Design the insulator that carries a flat live conductor through the earthed wall of a surge protector's box. The datum is the centre of the window, on the wall's outer face.

1. The wall is 1.5 mm aluminium with a window 38 x 15 mm.
2. The conductor, 24 x 2 mm, passes through the centre. At 8.5 mm outside it widens to 28 mm, with 0.8 mm radii in the corners; these shoulders press the insulator to the wall and are all that holds it.
3. Inside, a post insulator below the conductor begins 8.2 mm from the datum face.
4. Keep at least 10 mm of air path between conductor and wall, inside and outside.
5. 120 V to earth, indoors, flame class V-0.
6. The next conductor is 70 mm away along the wall's long direction.
7. Yearly need: 9,000.

The shoulders push from outside, so the bushing is a flange with a spigot through the window. The flange, 50 x 27 mm, laps the wall by 6 mm all round. It rises in three steps to 8.5 mm, where the shoulders meet it, and the steps lengthen the path over its surface.

The spigot has 0.2 mm of play a side and is 7 mm long, 1.2 short of the post insulator. Inside the box the path runs from conductor to spigot rim, across the rim and back to the wall: 4.3 + 1.9 + 5.5 = 11.7 mm.

The middle is cored from the inner end, which leaves a 2 mm front skin. Only this skin guides the conductor, in a slot 24.4 x 2.4 mm. The slot's mouth is widened to 25.6 mm for 0.8 mm of depth, to clear the shoulders' radii.

Glass-filled PBT of class V-0 is stiff and insulates well. All faces along the pull have draft or are short, so a two-plate mould serves.

The part in OpenSCAD (millimetres):

```openscad
// Bushing.

$fn = 96;

TAB_T = 2;
SHANK_W = 24;
SHOULDER_R = 0.8;
BUSH_STEPS = [[50, 27, 2.5], [43, 20, 5], [38, 15, 8.5]];  // width, height, stand-off from the wall
BUSH_WINDOW = [38, 15];
BUSH_SPIGOT = 7;
BUSH_WALL = 2;
DRAFT = 1;
PLAY = 0.2;
eps = 0.01;

spigot = [for (size = BUSH_WINDOW) size - 2 * PLAY];
proud = BUSH_STEPS[len(BUSH_STEPS) - 1][2];

// Rounded block on z = 0 that narrows upwards by the draft angle
module drafted_block(width, height, r, amount) {
    hull()
        for (x = [-1, 1], y = [-1, 1])
            translate([x * (width / 2 - r), y * (height / 2 - r), 0])
                cylinder(h = amount, r1 = r, r2 = r - amount * tan(DRAFT));
}

// Box centred on x and y, from depth below the top face to just above it
module slot(width, height, depth) {
    translate([-width / 2, -height / 2, proud - depth])
        cube([width, height, depth + eps]);
}

difference() {
    union() {
        for (step = BUSH_STEPS)
            drafted_block(step[0], step[1], 2, step[2]);
        mirror([0, 0, 1])
            drafted_block(spigot[0], spigot[1], 1.5, BUSH_SPIGOT);
    }

    translate([0, 0, -BUSH_SPIGOT - eps])
        drafted_block(spigot[0] - 2 * BUSH_WALL, spigot[1] - 2 * BUSH_WALL, 1,
                      BUSH_SPIGOT + proud - BUSH_WALL + eps);

    // the slot guides the tab's shank, and its mouth clears the shoulders' radii
    slot(SHANK_W + 2 * PLAY, TAB_T + 2 * PLAY, proud);
    slot(SHANK_W + 2 * SHOULDER_R, TAB_T + 2 * PLAY, SHOULDER_R);
}
```
